We need the top end of a frame column in a mobile robot's base. Four columns carry the upper tier, and this part joins one of them to the tier plate above.

Datum: the column's axis, at the tier plate's underside. The column is 50 × 50 × 3 mm box section, welded on below; its foot is already welded shut on a floor plate. Two M8 × 40 screws come down from above at 44 mm to one side of the axis, 22 mm either way from the middle. They pass 30 mm of other parts first, and nobody can hold a nut underneath.

The robot arm's 330 N m peak, shared across columns 380 mm apart, pulls one column down from the plate with about 900 N. Indoor use. 80 a year.

The screws have 10 mm of length left and no room for nuts, so the pad is 10 mm S235 with two M8 threads through it. It welds straight to the column.

The plate is 92 × 80 mm and sits off-centre. It stands 8 mm past the column on the plain side and 15 mm on the two flanks, which leaves a ledge for the weld. On the screw side it runs 34 mm past, so the threads lie 19 mm from the column's face and 15 mm from the edge.

All the pull is held on one side. The worst section is the screw line: 900 N × 44 mm on the 64 mm of width that the holes leave gives 39,600 / 1,067 = 37 MPa, low for this steel.

A Ø12 hole in the column's middle lets hot air out while the last seam is welded. The outline and holes are cut by laser, then the threads are tapped.

CAD program (CadQuery, mm):

```python
"""Lower pad. It stands on the column's end at z = 0; the tier plate's underside, the brief's datum, lies at z = 10."""

import cadquery as cq

FRAME_POST = 50
PAD, PAD_THICK, PAD_SCREWS = (92, 80), 10, (44, 22)

PAD_HOLES = [(PAD_SCREWS[0], side * PAD_SCREWS[1]) for side in (-1, 1)]
hole = 8

result = (
    cq.Workplane("XY")
    .center(PAD[0] / 2 - FRAME_POST / 2 - 8, 0)
    .rect(*PAD)
    .extrude(PAD_THICK)
    .edges("|Z")
    .fillet(5)
    .faces(">Z")
    .workplane(origin=(0, 0, PAD_THICK))
    .pushPoints(PAD_HOLES)
    .hole(hole)
    .pushPoints([(0, 0)])
    .hole(12)
)
```
